Cables climb the outside of a robot's lower arm and need protection from knocks by cartons and pallets. Heights are from the shoulder axis, sideways sizes from the arm's centreline.
- The cable bundle is 35 mm thick. It runs upright 36 mm in front of the centreline, its middle 23 to 31 mm off the plane of the fixing bosses.
- Straps hold it at 185 and 690 mm; the cover stays between 200 and 675 mm.
- Five M6 bosses stand in a row 22 mm behind the centreline, at 345, 480, 570, 600 and 630 mm. The arm's surface lies 9 mm below them. Under 307 mm it rises toward the shoulder, to 2 mm below their plane at 215 mm and 0.5 mm above it at 200 mm.
- A fitter must see the bundle's sleeve without taking the cover off, and take it off from one side.
- 1,500 covers a year, outdoors-grade finish not needed.

All the bosses are on one side of the cables, so I fold the cover from one sheet as a hat with a single foot. The foot takes five M6 screws, and the far edge hangs free 4 mm above the boss plane, 13 mm off the arm over most of its length.

Inside it is 100 mm wide and 58 mm high. The bundle's outer side reaches at most 49 mm, so 9 mm stay free under the roof. At 440 mm long the cover ends short of both straps.

S235 sheet of 2 mm, laser cut and bent three times, is stiff enough in this folded shape to take knocks. Two windows in the roof, 16 x 140 and 16 x 96 mm, show a strip of the sleeve, which lies only 12 to 19 mm below the roof's outside. A square corner of a carton or pallet goes in by half a window's width at most, here 8 mm. Windows 54 mm wide would show the sleeve from side to side, but let a corner 27 mm in, onto the cables. There is also a row of five 5 mm holes. Corners are rounded, edges are brushed so that they don't cut cable or hand, and the cover is powder coated.

CAD program (OpenSCAD, mm):

```openscad
// Arm cover.
//
// x runs forward from the arm's centreline, y down from the shoulder axis, so that heights are negative,
// and z outward from the plane of the bosses.

$fn = 96;
eps = 1;

// Sheet bent square along y. The path is its underside in x and z; the metal lies to the left.
thickness = 2;
path = [[-36, 0], [-4, 0], [-4, 58], [96, 58], [96, 4]];
span = [-655, -215];

clear_6 = 6.6;
sheet_corner = 5;

// leg, distance along it, y, diameter
holes = [
    for (y = [-630, -600, -570, -480, -345]) [0, 14, y, clear_6],
    for (y = [-620, -570, -520, -310, -255]) [2, 82, y, 5]
];

// leg, distance along it, y, length, width
// The windows are so narrow that a carton's corner stops short of the cables
windows = [[2, 42, -570, 16, 140], [2, 42, -282, 16, 96]];

last = len(path) - 2;

function unit(v) = v / norm(v);
function left(v) = [-v[1], v[0]];

// The way that each leg runs
ways = [for (i = [0 : last]) unit(path[i + 1] - path[i])];

function before(i) = ways[max(i - 1, 0)];
function after(i) = ways[min(i, last)];
function turn(i) = left(before(i)) * after(i);
function up(i) = (left(before(i)) + left(after(i))) * thickness / (1 + before(i) * after(i));

// Points of a square corner at q, between p and n, rounded to radius r
function rounded(p, q, n, r) =
    let (u = unit(p - q), w = unit(n - q))
    [for (k = [0 : $fn / 4])
        let (a = k * 360 / $fn)
        q + r * (u * (1 - sin(a)) + w * (1 - cos(a)))];

// One side of the sheet, with a radius at each bend
function side(points, sense) = [
    points[0],
    for (i = [1 : last])
        each rounded(points[i - 1], points[i], points[i + 1], thickness * (3 + sense * turn(i)) / 2),
    points[last + 1]
];

function reversed(list) = [for (i = [len(list) - 1 : -1 : 0]) list[i]];

module profile() {
    under = side(path, 1);
    over = side([for (i = [0 : last + 1]) path[i] + up(i)], -1);
    polygon(concat(under, reversed(over)));
}

// Places children at the start of a leg, with x along it and z through the metal
module on_leg(leg) {
    way = ways[leg];
    translate([path[leg][0], 0, path[leg][1]])
        rotate([0, -atan2(way[1], way[0]), 0])
            children();
}

module through() {
    translate([0, 0, -eps])
        linear_extrude(thickness + 2 * eps)
            children();
}

module corner_waste() {
    difference() {
        translate([-eps, -eps])
            square(sheet_corner + eps);
        translate([sheet_corner, sheet_corner])
            circle(sheet_corner);
    }
}

// Rounds both corners of a free edge at x = 0
module end_waste() {
    through() {
        translate([0, span[0]])
            corner_waste();
        translate([0, span[1]])
            mirror([0, 1])
                corner_waste();
    }
}

module oblong(length, width, radius) {
    offset(r = radius)
        offset(delta = -radius)
            square([length, width], center = true);
}

function window_corner(length, width) = min(sheet_corner, 0.4 * length, 0.4 * width);

difference() {
    rotate([90, 0, 0])
        translate([0, 0, -span[1]])
            linear_extrude(span[1] - span[0])
                profile();

    on_leg(0)
        end_waste();
    on_leg(last)
        translate([norm(path[last + 1] - path[last]), 0, 0])
            mirror([1, 0, 0])
                end_waste();

    for (h = holes)
        on_leg(h[0])
            through()
                translate([h[1], h[2]])
                    circle(d = h[3]);

    for (w = windows)
        on_leg(w[0])
            through()
                translate([w[1], w[2]])
                    oblong(w[3], w[4], window_corner(w[3], w[4]));
}
```
